Dust cap for a motor's power connector, 60,000 a year. It goes on by hand at the end of the line, stays on through packing and months in a warehouse, and is pulled off by hand and thrown away when the motor is wired.

It covers a hard plastic shroud that stands on a flat face. At that face the shroud measures 8.2 x 14.2 mm with corners of 1.4 radius; it is 5.2 high and tapers 1° a side. The pins end below its rim. The cap should sit down on the flat face all round and keep dust out without glue or a latch. Threaded inserts for the plug's screws begin 9.5 mm from the centre across the long way, and should stay clear. Total height above the face: 10 mm at most.

A cap that holds by friction alone has to stretch, so it is injection-moulded in soft TPE. The same softness lets it strip off its core and pull off by hand.

The opening is 7.8 x 13.8, which is 0.2 mm a side less than the shroud. Its inside tapers 1°, as the shroud does, so the grip is even over the height and not only at the mouth. Inside it is 6.0 high, 0.8 more than the shroud, so the rim reaches the flat face before the roof touches anything.

Walls are 1.1 mm, which gives an outside of 10 x 16 and leaves the inserts free. The top edges are rounded 1.9, and a shallow pyramid rises 1.4 above them, for 8.5 mm in all.

CAD program (FreeCAD, mm):

```python
"""Power cap."""

import math
import FreeCAD as App
import Part
from FreeCAD import Vector

POWER_CAP = (10, 16, 7.1, 1.4)  # long, wide, high, roof
CAP_R, CAP_EDGE, CAP_DRAFT = 2.3, 1.9, 1.5
CAP_WALL = 1.1


def tan(degrees):
    return math.tan(math.radians(degrees))


def rectangle(long, wide, z):
    """A centred rectangular wire at height z above the cap's rim."""
    x, y = long / 2, wide / 2
    return Part.makePolygon([
        Vector(-x, -y, z), Vector(x, -y, z), Vector(x, y, z), Vector(-x, y, z), Vector(-x, -y, z),
    ])


def drafted_block(long, wide, radius, high, draft, edge):
    """A block with conical corners, drawn in by the draft and rounded along its top."""
    inset = high * tan(draft)
    x, y = long / 2, wide / 2
    cx, cy = x - radius, y - radius
    along = Part.Face(Part.makePolygon([
        Vector(-x, -cy, 0), Vector(x, -cy, 0),
        Vector(x - inset, -cy, high), Vector(inset - x, -cy, high),
        Vector(-x, -cy, 0),
    ])).extrude(Vector(0, 2 * cy, 0))
    across = Part.Face(Part.makePolygon([
        Vector(-cx, -y, 0), Vector(-cx, y, 0),
        Vector(-cx, y - inset, high), Vector(-cx, inset - y, high),
        Vector(-cx, -y, 0),
    ])).extrude(Vector(2 * cx, 0, 0))
    corners = []
    for angle, px, py in ((0, cx, cy), (90, -cx, cy), (180, -cx, -cy), (270, cx, -cy)):
        corner = Part.makeCone(radius, radius - inset, high, Vector(0, 0, 0), Vector(0, 0, 1), 90)
        corner.Placement = App.Placement(Vector(px, py, 0), App.Rotation(Vector(0, 0, 1), angle))
        corners.append(corner)
    block = along.multiFuse([across] + corners).removeSplitter()
    top_edges = [e for e in block.Edges if e.CenterOfMass.z > high - 0.01]
    return block.makeFillet(edge, top_edges)


def cap_room(long, wide, high):
    return drafted_block(
        long - 2 * CAP_WALL, wide - 2 * CAP_WALL, CAP_R - CAP_WALL,
        high - CAP_WALL, 1, CAP_EDGE - CAP_WALL,
    )


def cap(long, wide, high, roof):
    flat = 2 * (CAP_EDGE + high * tan(CAP_DRAFT))
    body = drafted_block(long, wide, CAP_R, high, CAP_DRAFT, CAP_EDGE)
    peak = Part.makeLoft([
        rectangle(long - flat + 0.6, wide - flat + 0.6, high - 0.15),
        rectangle(0.3, 0.3, high + roof),
    ], True, True)
    body = body.fuse(peak).removeSplitter()
    return body.cut(cap_room(long, wide, high))


result = cap(*POWER_CAP)
Part.show(result)
```
